Technicians enter a desk kiosk through an opening in its flat back, 236 mm wide and 345 mm high with 16 mm corners. We need the panel that closes it, 100 a year. From the opening's centre, u runs towards the hinges and v up. Two hinge arms behind the panel have fixing holes at u 74 and 94, v ±105; they lift off their pins, which must be impossible when shut. A cam lock, 19 mm with flats 16 mm apart, has a 35 mm cam that should reach 8 mm behind the edge opposite the hinges. An earth lead ends at u 95, v -65. The electronics give off up to 46 W without a fan. Someone may shove the open panel's free edge with 50 N.

A flat panel that overlaps the opening hides its edge and forgives its tolerance. It is 266 by 365 mm, 15 mm over at the sides and 10 mm at the ends, laser-cut from 3.04 mm 5052 aluminium and powder-coated.

For the heat, two fields of twelve slots sit high and low, so that warm air leaves above and cool air enters below. Each slot is 36 by 4 mm; together they open about 3,400 mm².

The 50 N shove bends the panel at the first hinge fixing, 207 mm from the free edge: 10.4 N m. Over the 341 mm of metal left between slots that is about 20 MPa, more near the fixings.

The lock's hole is at u -91, since 118 - 35 + 8 = 91. The hinge arms and the earth lead get 4 mm holes for pressed-in studs, so no screw can be undone outside. One more stud at v 168.5 sits 2 mm under the lintel and stops the shut door from being lifted.

The model, in CadQuery:

```python
"""Service door."""

import cadquery as cq

SIDES = (-1, 1)
DOORWAY_W, DOORWAY_H, DOORWAY_R = 236, 345, 16
DOOR_T = 3.04
DOOR_LAP = 15
DOOR_END_LAP = 10
VENT_L, VENT_W, VENT_PITCH, VENT_COUNT, VENT_V = 36, 4, (44, 10), (4, 3), 142
DOOR_EARTH_AT = (95, -65)
HINGE_V = 105
HINGE_SETBACK = 30
DOOR_LIFT = 2
HINGE_STUD_XS = (54, 74)
LOCK_D = 19
LOCK_FLAT = 16
LOCK_CAM = 35
LOCK_LAP = 8
DOOR_W, DOOR_H = DOORWAY_W + 2 * DOOR_LAP, DOORWAY_H + 2 * DOOR_END_LAP
HINGE_U = DOORWAY_W / 2 + HINGE_SETBACK
LOCK_U = LOCK_CAM - LOCK_LAP - DOORWAY_W / 2
DOOR_STUDS = [(HINGE_U - x, s * HINGE_V) for s in SIDES for x in HINGE_STUD_XS]
DOOR_PEG = (0, (DOORWAY_H - 4) / 2 - DOOR_LIFT)  # a stud under the lintel keeps the shut door from being lifted off its pins

part = (
    cq.Workplane("XY")
    .rect(DOOR_W, DOOR_H)
    .extrude(DOOR_T)
    .edges("|Z")
    .fillet(DOORWAY_R + DOOR_END_LAP)
)
for s in SIDES:
    part = (
        part.faces(">Z")
        .workplane(origin=(0, s * VENT_V, 0))
        .rarray(*VENT_PITCH, *VENT_COUNT)
        .slot2D(VENT_L, VENT_W)
        .cutThruAll()
    )

lock_hole = (
    cq.Workplane("XY", origin=(LOCK_U, 0, 0))
    .circle(LOCK_D / 2 + 0.1)
    .extrude(DOOR_T)
    .intersect(
        cq.Workplane("XY", origin=(LOCK_U, 0, 0))
        .rect(2 * LOCK_D, LOCK_FLAT + 0.2)
        .extrude(DOOR_T)
    )
)

result = (
    part.cut(lock_hole)
    .faces(">Z")
    .workplane(origin=(0, 0, 0))
    .pushPoints([*DOOR_STUDS, DOOR_PEG, DOOR_EARTH_AT])
    .hole(4)
)
```
